When a waist belt is closed, the tip of its outer half should lie flat and not flap as the wearer walks. Design what holds it down.

At that place the stack is 6.5 mm thick: two belt halves of 2 mm, 1.5 mm of hook and loop between them, and 0.5 mm of edging on the two outer faces. Over its edging the belt is 46 mm high. The tip is pushed through by hand each time the belt is put on, and pulled out to take it off. The inner half stays put and can be sewn to.

There is no real load, only the tip's own spring. It lies near the wearer's stomach, so it should not press. One per unit, 2,000 a year, in sweat and rain.

An elastic loop does this without a buckle: it gives when the tip is pushed through, then closes on it.

Inside it measures 6.5 x 47 mm. The thickness equals the closed stack, so the tip is held flat; the height leaves 1 mm over the edging, so the belt does not bunch. The strip is 1 mm thick and only 5 mm wide, enough for a tip that merely wants to lift. On larger waists the tip ends short of the loop, and the hook tape alone holds it.

It is die cut as a straight strip and folded round the belt until its ends meet, with a 0.4 mm gap, in the middle of the wearer's side. Butted ends make no double thickness against the stomach, and the stitches that fix the loop to the inner belt half hold both of them.

The model, in OpenSCAD:

```openscad
// Keeper.

$fn = 96;

BELT_T = 2;
WEBBING_T = 1;
BINDING_T = 0.5;
LOOP_T = 1;
HOOK_T = 0.5;
CLOSURE_T = BELT_T + LOOP_T + HOOK_T;
BELT_TOP = 118;
BELT_LOW = 73;
KEEPER_B = 5;
KEEPER_INSIDE = [BELT_T + CLOSURE_T + 2 * BINDING_T, BELT_TOP - BELT_LOW + 2 * BINDING_T + 1];
FOLD_R = 1;
BUTT_GAP = 0.4;
inside = KEEPER_INSIDE;
thickness = WEBBING_T;
width = KEEPER_B;

module rounded_rectangle(size, r) {
    offset(r = r)
        square([size[0] - 2 * r, size[1] - 2 * r], center = true);
}

linear_extrude(height = width, center = true)
    difference() {
        rounded_rectangle([for (size = inside) size + 2 * thickness], FOLD_R + thickness);
        rounded_rectangle(inside, FOLD_R);
        translate([-inside[0] / 2, 0])
            square([3 * thickness, BUTT_GAP], center = true);
    }
```
